One push on this button must stop a robotic mower and release the hatch in front of it, outdoors and with up to 100 N from a hasty hand. From the ground under the mower's middle (x to its left, y to the tail, z up), it turns 8° on a 4 mm cross pin at y 104, z 223.5, between lugs whose inner faces are at x ±32, over a floor at z 218.5. It fills the gap from the hatch's rear edge (y 124 in the middle, 116 at x ±60) to a wall at y 172.5, about 134 mm wide, under a crown at z 250. The hatch's catch has a window 14 mm wide and 4.4 mm high, with its lower edge at z 237.5 and rear face at y 104.5; two return springs, 10 mm across and 21 mm long as fitted, stand on the floor at (±44, 145), and a switch lever's paddle lies at (0, 155), z 229.5. The paddle is 28 mm wide and runs from y 134 to 169. Its lever stands on the chassis, while button, floor and hatch ride in a shell that floats up to 10 mm to every side and can be lifted by up to 8 mm. The yearly need is 20,000.

A hand must find it at once, so the cap fills the gap, about 131 × 46 mm, in orange ASA that keeps its colour in the sun. It is injection moulded with a 2.5 mm wall; side pins form the pivot holes.

Two rockers, 3.4 mm thick at the cap and 2.9 mm at the pin, carry the pivot. Their toes rest on the floor when the button is released. Their heels, 30 mm behind the pin, land on it after 8°, so a hard push ends in the floor and not in the switch lever.

The hook reaches 1.5 mm into the hatch's window. It lies 14 mm above the pin, so 8° draws it back by 14 × sin 8° = 1.9 mm, and the hatch is free. Its sloped top lets a closing hatch push it aside.

The tappet ends 2 mm above the paddle. It moves 51 × sin 8° = 7 mm, which leaves 5 mm to work the lever. With the shell lifted 8 mm the gap is 10 mm, and the tappet ends 3 mm short. A push seats the shell again if it is free to drop, but if something holds it up, the button does not stop the mower. The mower's lift sensors must then stop wheels and blades by themselves. Pockets under the cap hold the two springs.

CAD program (CadQuery, mm):

```python
"""Stop button."""

import math
import cadquery as cq

SIDES = (1, -1)
SKIN = 2.5
WALL = 3
DRAFT, PIN_DRAFT, COVE = 1, 0.6, 1.5  # and the radius of the inside corners between walls
PIN_RUN = 4.2
APEX_Y, APEX_Z, ARCH_R = 80, 252, 1300  # the crown is one shallow arch
BUTTON_BACK = [(0, 171), (27, 170.3), (49, 167.4), (57.8, 163.1), (62.7, 155), (64.3, 143), (65.2, 128), (65.8, 108), (0, 80)]
BUTTON_FRONT = [(0, 125.3), (27, 124.3), (49, 121.3), (60, 117.7), (72, 110)]
TRAY_Z = (216, 218.5)
BUTTON_BEVEL = 4
BUTTON_SINK, BUTTON_EDGE_SINK, BUTTON_Z = 1, 7, 237.5
HINGE_X = 32
PIVOT_Y, PIVOT_Z, BUTTON_SWING = 104, 223.5, 8
LATCH_Y = 104.5
LATCH_BITE = 1.5
LATCH_W = 12
EAR_T = 3.5
ROCKER_X = HINGE_X - 0.3 - EAR_T / 2  # the middle of each rocker, just inside its lug
BUTTON_SPRINGS, SPRING_ROOM = [(s * 44, 145) for s in SIDES], 21
TAPPET_AT, TAPPET_D, TAPPET_GAP = (0, 155), 6, 2  # under the button; it stays over the switch lever's paddle as the shell floats sideways
DECK_Z = 206
BUTTON_SPRING = (0.7, 10, 7, 31, SPRING_ROOM)  # wire, outside, active coils, free length, fitted length
BUTTON_SEAT_Z, PADDLE_Z = TRAY_Z[1] + SPRING_ROOM, DECK_Z + SPRING_ROOM


def tan(degrees):
    return math.tan(math.radians(degrees))


def whole(half):
    """A symmetric outline from its right half."""
    return [*half, *((-x, y) for x, y in reversed(half))]


def outline(corners, inset=0, z=0):
    """A closed outline through corners (x, y), drawn in by inset."""
    points = [cq.Vector(x, y, z) for x, y in corners]
    following = points[1:] + points[:1]
    sense = math.copysign(1, sum(a.x * b.y - b.x * a.y for a, b in zip(points, following)))
    moved = []
    for before, p, after in zip(points[-1:] + points[:-1], points, following):
        u, v = (p - before).normalized(), (after - p).normalized()
        moved.append(p + cq.Vector(-u.y - v.y, u.x + v.x, 0) * (sense * inset / (1 + u.dot(v))))
    return cq.Wire.makePolygon(moved, close=True)


def prism(corners, z0, z1, draft=DRAFT):
    """A drafted block: the outline holds at z0 and draws in toward z1."""
    ends = [outline(corners, 0, z0), outline(corners, abs(z1 - z0) * tan(draft), z1)]
    return cq.Workplane(obj=cq.Solid.makeLoft(ends, True))


def post(at, d, z0, z1, draft=DRAFT):
    """A round boss or core pin: d holds at z0 and draws in toward z1."""
    height = z1 - z0
    return cq.Workplane(obj=cq.Solid.makeCone(d / 2, d / 2 - height * tan(draft), height, cq.Vector(*at, z0), cq.Vector(0, 0, 1)))


def rib(a, b, t, z0, z1, draft=PIN_DRAFT):
    """A rib from a to b, t thick at its root z0."""
    n = cq.Vector(a[1] - b[1], b[0] - a[0], 0).normalized() * (t / 2)
    return prism([(a[0] + n.x, a[1] + n.y), (a[0] - n.x, a[1] - n.y), (b[0] - n.x, b[1] - n.y), (b[0] + n.x, b[1] + n.y)], z0, z1, draft)


def arch(y, sink=0):
    return APEX_Z - ARCH_R + math.sqrt((ARCH_R - sink) ** 2 - (y - APEX_Y) ** 2)


def under_arch(sink):
    """All that lies deeper than sink under the crown."""
    plane = cq.Plane(origin=(-300, APEX_Y, APEX_Z - ARCH_R), xDir=(0, 0, -1), normal=(1, 0, 0))
    return cq.Workplane(plane).circle(ARCH_R - sink).extrude(600)


def on_arch(edge, sink):
    """Whether an edge lies at this depth under the crown."""
    return all(abs(p.z - arch(p.y, sink)) < 0.01 for p in (edge.positionAt(d) for d in (0, 0.5, 1)))


def level(half, z):
    return [cq.Vector(p.x, p.y, z) for p in half]


def sunk(half, sink):
    return [cq.Vector(p.x, p.y, arch(p.y, sink)) for p in half]


def headings(ring):
    """The way a half ring runs at each of its points."""
    inner = [((b - a).normalized() * (c - b).Length + (c - b).normalized() * (b - a).Length).normalized() for a, b, c in zip(ring, ring[1:], ring[2:])]
    return [cq.Vector(1, 0, 0), *inner, cq.Vector(-1, 0, 0)]


def drawn_in(ring, by, rise=0):
    by = by if isinstance(by, list) else [by] * len(ring)
    return [p + cq.Vector(t.y, -t.x, 0).normalized() * d + cq.Vector(0, 0, rise) for p, t, d in zip(ring, headings(ring), by)]


def carried_to(ring, z, draft):
    """The ring carried up or down to the level z, narrower above."""
    return level(drawn_in(ring, [(z - p.z) * tan(draft) for p in ring]), z)


def between(a, b, share):
    return [p + (q - p) * share for p, q in zip(a, b)]


def offset_rings(rings, wall):
    """The rings of the face that lies one wall inside; the first and last ring are left out."""
    out = []
    for below, ring, above in zip(rings, rings[1:], rings[2:]):
        normals = [(t.cross(p - a).normalized(), t.cross(b - p).normalized()) for a, p, b, t in zip(below, ring, above, headings(ring))]
        out.append([p + (m + n) * (wall / (1 + m.dot(n))) for p, (m, n) in zip(ring, normals)])
    return out


def skin(rings, pace):
    """A solid ruled from ring to ring and closed by flat ends."""
    knots = [0.0]
    for a, b in zip(pace, pace[1:]):
        knots.append(knots[-1] + math.dist(a, b))
    curves = []
    for r in rings:
        start = cq.Vector((r[1] - r[0]).Length / knots[1], 0, 0)
        end = cq.Vector(-(r[-1] - r[-2]).Length / (knots[-1] - knots[-2]), 0, 0)
        curves.append(cq.Edge.makeSpline(r, tangents=[start, end], parameters=knots, scale=False))
    faces = [cq.Face.makeRuledSurface(a, b) for a, b in zip(curves, curves[1:])]
    faces += [f.mirror("YZ") for f in faces]
    faces += [cq.Face.makeFromWires(cq.Wire.assembleEdges([c, c.mirror("YZ")])) for c in (curves[0], curves[-1])]
    return cq.Workplane(obj=cq.Solid.makeSolid(cq.Shell.makeShell(faces)))


def bevelled(edge, top, top_sink, pace, wall=0):
    """A cap: upright to the ring edge, then a bevel that meets the arch at top_sink; with wall, the room inside it."""
    rings = [carried_to(edge, DECK_Z - 20, 2), edge, between(edge, top, 1.35)]
    if wall:
        rings = offset_rings([drawn_in(rings[0], -0.35, -10), *rings, between(edge, top, 2)], wall)
        rings[0] = level(rings[0], DECK_Z - 25)
    return skin([*rings, carried_to(rings[-1], APEX_Z + 5, 0)], pace).intersect(under_arch(top_sink + wall))


def button_body(wall=0):
    """The stop button's cap; its front is hollowed to the hatch's rear edge."""
    edge = sunk([cq.Vector(x, y, 0) for x, y in BUTTON_BACK], BUTTON_EDGE_SINK)
    cap = bevelled(edge, sunk(drawn_in(edge, BUTTON_BEVEL), BUTTON_SINK), BUTTON_SINK, BUTTON_BACK, wall)
    front = [(-x, y) for x, y in BUTTON_FRONT[:0:-1]] + BUTTON_FRONT
    edge_z, bevel = arch(BUTTON_FRONT[0][1], BUTTON_EDGE_SINK) - 0.4 * wall, BUTTON_BEVEL / (BUTTON_EDGE_SINK - BUTTON_SINK)
    rings = []
    for z, back in ((DECK_Z - 30, -2), (edge_z, 0), (APEX_Z + 6, (APEX_Z + 6 - edge_z) * bevel)):
        line = [cq.Vector(x, y + back + wall, z) for x, y in front]
        corners = [line[-1], cq.Vector(90, 40, z), cq.Vector(-90, 40, z), line[0]]
        rings.append(cq.Wire.assembleEdges([cq.Edge.makeSpline(line), *(cq.Edge.makeLine(a, b) for a, b in zip(corners, corners[1:]))]))
    return cap.cut(cq.Workplane(obj=cq.Solid.makeLoft(rings, True)))


def landing(y, pivot_z, swing, z):
    """The height at which a point at y must stand, to come down on the level z at the end of its swing about the pivot."""
    return pivot_z + ((y - PIVOT_Y) * math.sin(math.radians(swing)) - pivot_z + z) / math.cos(math.radians(swing))


toe, heel, wall, floor = PIVOT_Y - 13, PIVOT_Y + 30, BUTTON_FRONT[0][1], TRAY_Z[1]
tongue = [(ROCKER_X + 2, wall + 0.5), (ROCKER_X + 2, toe - 2), (ROCKER_X - 4, toe - 2), (ROCKER_X - 4, LATCH_Y + 1), (LATCH_W / 2, LATCH_Y + 1), (LATCH_W / 2, LATCH_Y - LATCH_BITE)]
sole = [(toe - 1, BUTTON_Z + 1), (toe, floor), (toe + 3, floor), (toe + 5, floor + 0.7), (PIVOT_Y, floor + 0.7), (heel, landing(heel, PIVOT_Z, BUTTON_SWING, floor)), (heel + 8, APEX_Z), (wall + 0.5, APEX_Z), (wall - 0.5, BUTTON_Z + 1)]
tip = PADDLE_Z + SKIN + TAPPET_GAP

# rockers whose toes and heels stop on the floor, spring pockets and the tappet
right, left = (rib((side * ROCKER_X, toe - 5), (side * ROCKER_X, heel + 15), EAR_T, APEX_Z + 1, floor - 1) for side in SIDES)
under = cq.Workplane("YZ", origin=(-40, 0, 0)).polyline(sole).close().extrude(80).intersect(right.union(left))
under = under.cut(cq.Workplane("YZ", origin=(-HINGE_X, PIVOT_Y, PIVOT_Z)).circle(PIN_RUN / 2).extrude(2 * HINGE_X))
for x, y in BUTTON_SPRINGS:
    pocket = post((x, y), BUTTON_SPRING[1] + 3.6, BUTTON_SEAT_Z - 3.5, APEX_Z, -DRAFT).cut(post((x, y), BUTTON_SPRING[1] + 1, BUTTON_SEAT_Z - 3.5, APEX_Z))
    under = under.union(pocket).union(rib((x + 6, y), (x - 6, y), 1.5, BUTTON_SEAT_Z, APEX_Z, -PIN_DRAFT))
fin = (
    cq.Workplane("XZ", origin=(0, 1.7, 0))
    .polyline([(-TAPPET_D, APEX_Z), (-TAPPET_D / 2, tip), (TAPPET_D / 2, tip), (TAPPET_D, APEX_Z)])
    .close()
    .extrude(2 * 1.7)
    .faces("<Z")
    .edges("|Y")
    .fillet(TAPPET_D / 2 - 0.5)
    .intersect(rib((0, 0), (200, 0), 1.7, APEX_Z + 1, tip - 1))
)
for angle in (0, 90):
    under = under.union(fin.rotate((0, 0, 0), (0, 0, 1), angle).translate((*TAPPET_AT, 0)))
outside = cq.Workplane("XY", origin=(0, heel, BUTTON_SEAT_Z + 1)).rect(200, 200).extrude(APEX_Z - BUTTON_SEAT_Z)
under = under.cut(outside.cut(button_body(SKIN / 2)))

button = (
    button_body()
    .cut(button_body(SKIN))
    .cut(cq.Workplane("XY", origin=(0, heel, 100)).rect(200, 200).extrude(BUTTON_Z - 100))
)
button = button.edges().filter(lambda e: on_arch(e, BUTTON_SINK + SKIN)).fillet(COVE)
button = button.union(prism(whole(tongue), BUTTON_Z, BUTTON_Z + WALL, 2))  # the hook that holds the hatch
button = button.cut(
    cq.Workplane("YZ", origin=(-LATCH_W / 2 - 1, 0, 0))
    .polyline([(LATCH_Y - LATCH_BITE - 0.1, BUTTON_Z + 0.8), (LATCH_Y + 0.4, BUTTON_Z + WALL + 0.1), (LATCH_Y - LATCH_BITE - 0.1, BUTTON_Z + WALL + 0.1)])
    .close()
    .extrude(LATCH_W + 2)
)

result = button.union(under)
```
